- The side wall of an airship's engine cradle through which the whole power unit hangs on its tilt arm.
- Datum: tilt axis; x aft, y up.
- Tilt arm: an aluminium ring, 170 mm outside and 70 mm bore, on the outer face at (0, 0).
- Bulkheads close both ends, at x = ±485. A deck's top face is at y = 205.
- Engine bushes of 50 mm at (-380, -40) and (160, -40), in 70 mm cups on the inner face. They go in from outside.
- Duct vane, 8 mm thick, on the outer face at y = 0, from x = -485 to -365.
- Load: weight and thrust, 7.5 kN along x, 260 mm to one side. Tilt torque up to 1.9 kN m.
- Four a year. Weight matters.

Everything the engine does reaches the arm through this one wall, so it is a thick flat plate: 20 mm of 6061-T6, laser cut, weldable to the aluminium parts round it.

The offset load bends it with 7.5 kN x 0.26 m = 1.95 kN m. At the arm's edge, over the full 385 mm height, that is 76 MPa even if one side takes it all. The arm's weld softens the plate there to a yield of about 110 MPa, which leaves a factor of 1.4. Ten millimetres would see 304 MPa, above even the unwelded plate's yield.

It is 970 mm long, to meet both bulkheads. The bush holes are 52 mm, so a 50 mm bush passes through into its cup. The centre hole matches the arm's 70 mm bore. A 180 mm window toward the aft end, away from arm and bushes, saves 1.4 kg. The 205 mm of height left there would see 143 MPa in the same case. Only a strip along the deck's weld is softened there; the rest keeps its yield of about 275 MPa.

The model, in CadQuery:

```python
"""Inner cheek."""

import cadquery as cq

BULKHEAD_Y = 485
CHEEK_T = 20
MOUNT_YS = (-380, 160)
MOUNT_Z = -40
MOUNT_D = 50
PILOT_D = 70

CHEEK_TOP = 205
CHEEK_FOOT = -180


def cheek(thickness, *windows):
    """x is aft and y up. A window is (x, y, diameter)."""
    body = (
        cq.Workplane("XY")
        .center(0, (CHEEK_TOP + CHEEK_FOOT) / 2)
        .box(2 * BULKHEAD_Y, CHEEK_TOP - CHEEK_FOOT, thickness)
    )
    for x, y, d in (*windows, *((x, MOUNT_Z, MOUNT_D + 2) for x in MOUNT_YS)):
        window = cq.Workplane("XY").center(x, y).circle(d / 2).extrude(thickness, both=True)
        body = body.cut(window)
    return body


result = cheek(CHEEK_T, (0, 0, PILOT_D), (345, 10, 180))
```
